Two of these runners carry a standing drone, 514 mm apart; 400 are needed a year.

From the runner's middle, the legs arrive at 64 mm to either side. Each ends in a tee with a 16.1 mm bore, 22 mm long, that slides onto the runner. An M3 bolt through each tee must keep it from turning or shifting; it lies across the runner, 20 degrees from level. A rubber plug for 16 x 1 mm tube closes each end; its head stands 2 mm out. A foam sleeve, 150 mm long and 36 mm thick, is pushed onto each end, flush with the plug's head, and only the foam touches the ground.

The worst landing puts 432 N on one runner. The transport case is 850 mm long inside. The drone should stand about as firmly fore and aft as it does sideways. Wet grass and mud are usual.

To stand equally well both ways, the runner should be about as long as the 514 mm track. I make it 556 mm, which fits the case easily.

The foam decides the bending. Its centre lies about 205 mm from the middle, 130 mm beyond the tee's edge, and takes half of the landing: 216 N x 130 mm = 28 N m. In a 16 x 1 mm tube that is about 170 MPa, so I choose 7075-T6, which yields at about 500 MPa.

The tube is sawn square and drilled 3.2 mm for both bolts in one jig, 128 mm apart. The two holes must be parallel, or the legs would stand twisted. They go through the tube's sides, near the fibres that a landing bends least. The ends stay plain, for the foam to slide over. Anodising protects it from mud and wet.

The part in CadQuery (millimetres):

```python
"""Skid. x runs along it from one end, so its middle is at x = 278; the bolts lie along y."""

import cadquery as cq

M3_CLEAR = 3.2
LEG_Y = 64
GEAR_D = 16
GEAR_WALL = 1
SKID_L = 556                                    # centred on its two tees


def tube(d, wall, length):
    return cq.Workplane("YZ").circle(d / 2).circle(d / 2 - wall).extrude(length)


SKID_BOLT_X = SKID_L / 2 - LEG_Y, SKID_L / 2 + LEG_Y

bolts = (
    cq.Workplane("XZ")
    .pushPoints([(x, 0) for x in SKID_BOLT_X])
    .circle(M3_CLEAR / 2)
    .extrude(GEAR_D, both=True)
)

skid = tube(GEAR_D, GEAR_WALL, SKID_L).cut(bolts)

result = skid
```
